This part ties a tilting head to the table of a marking laser. Origin: on the table, below the middle of the tilt axis, which runs along y at z = 97 mm.

- Two brackets, 20 mm thick, stand at y = ±66. Their soles lie 85 mm below the tilt axis and run from x = -75 to 53. Each has two M6 threads from below at x = ±40.
- The table has threaded holes on a 25 mm grid, M6 or M5. The user must reach the screws with the brackets in place.
- A motor, 86 mm wide along y and centred, swings under the axis. Its corners reach a radius of 95.3 mm.
- The brackets bring in 42 N m about the tilt axis.
- Room on the table: 150 x 220 mm. Indoors, with fine dust.
- 400 a year.

The table and the soles leave 12 mm of height, so a milled plate of 6061-T6 does the job, anodised against wear. It is 128 x 194 mm and follows the soles in x.

Four slots, 7 mm wide and open at the ends, lie 75 mm apart. Screws at y = ±87.5 then fall on the grid, and M6 washers clear the brackets by 5.5 mm. The 42 N m puts about 280 N on each screw across that pitch.

The motor's path would cut into the plate, so I hollow it to a radius of 98 mm about the tilt axis, which leaves 2.7 mm. This hollow would run out to a feather edge at the underside. An opening 48 mm wide removes everything thinner than 2 mm.

The bracket screws come from below in counterbores 6.5 mm deep. Their 6 mm heads stay off the table, and 5.5 mm of plate remains under them.

CAD program (build123d, mm):

```python
"""Base."""

from build123d import *

CLEAR = {2: 2.4, 3: 3.4, 4: 4.5, 5: 5.5, 6: 6.6, 8: 9}
COUNTERBORE = {4: 8, 5: 9.5, 6: 11, 8: 14}
EDGE = 0.5  # the usual chamfer
AXIS_Z = 97
BASE_W, BASE_L, BASE_T, BASE_R = 128, 194, 12, 5
BASE_X = -11  # its middle, which is also that of the brackets' soles
SLOT_W, SLOT_DEPTH, SLOT_PITCH, SLOT_CHAMFER = 7, 16, 75, 1  # for M5 and M6 table screws and their washers
SCOOP_R, SCOOP_L, SCOOP_FILLET = 98, 106, 6
OPENING_W, OPENING_L, OPENING_R = 48, 108, 7  # under the motor
FOOT_SCREW_X = 40
FOOT_SCREW_SEAT = 6.5
BRACKET_Y = 66
FLIP = Rot(180, 0, 0)
FOOT_SCREWS = [(x, y) for y in (-BRACKET_Y, BRACKET_Y) for x in (-FOOT_SCREW_X, FOOT_SCREW_X)]


def base_outline():
    with BuildSketch() as outline:
        with Locations((BASE_X, 0)):
            RectangleRounded(BASE_W, BASE_L, BASE_R)
            with GridLocations(SLOT_PITCH, BASE_L, 2, 2):
                SlotOverall(2 * SLOT_DEPTH, SLOT_W, rotation=90, mode=Mode.SUBTRACT)
        chamfer([v for v in outline.vertices() if abs(v.Y) > BASE_L / 2 - 1 and abs(v.X - BASE_X) < SLOT_PITCH / 2 + SLOT_W], SLOT_CHAMFER)
    return outline.sketch


with BuildPart() as base:
    extrude(base_outline(), BASE_T)
    chamfer(base.faces().sort_by(Axis.Z)[-1].edges(), EDGE)
    with BuildSketch(Plane.YZ):
        with Locations((0, AXIS_Z - SCOOP_R)):
            RectangleRounded(SCOOP_L, 3 * BASE_T, SCOOP_FILLET, align=(Align.CENTER, Align.MIN))
    revolve(axis=Axis((0, 0, AXIS_Z), (0, 1, 0)), mode=Mode.SUBTRACT)
    with BuildSketch():
        RectangleRounded(OPENING_W, OPENING_L, OPENING_R)
    extrude(amount=BASE_T, mode=Mode.SUBTRACT)
    with Locations(FLIP), Locations(*FOOT_SCREWS):
        CounterBoreHole(CLEAR[6] / 2, COUNTERBORE[6] / 2, FOOT_SCREW_SEAT)

result = base.part
```
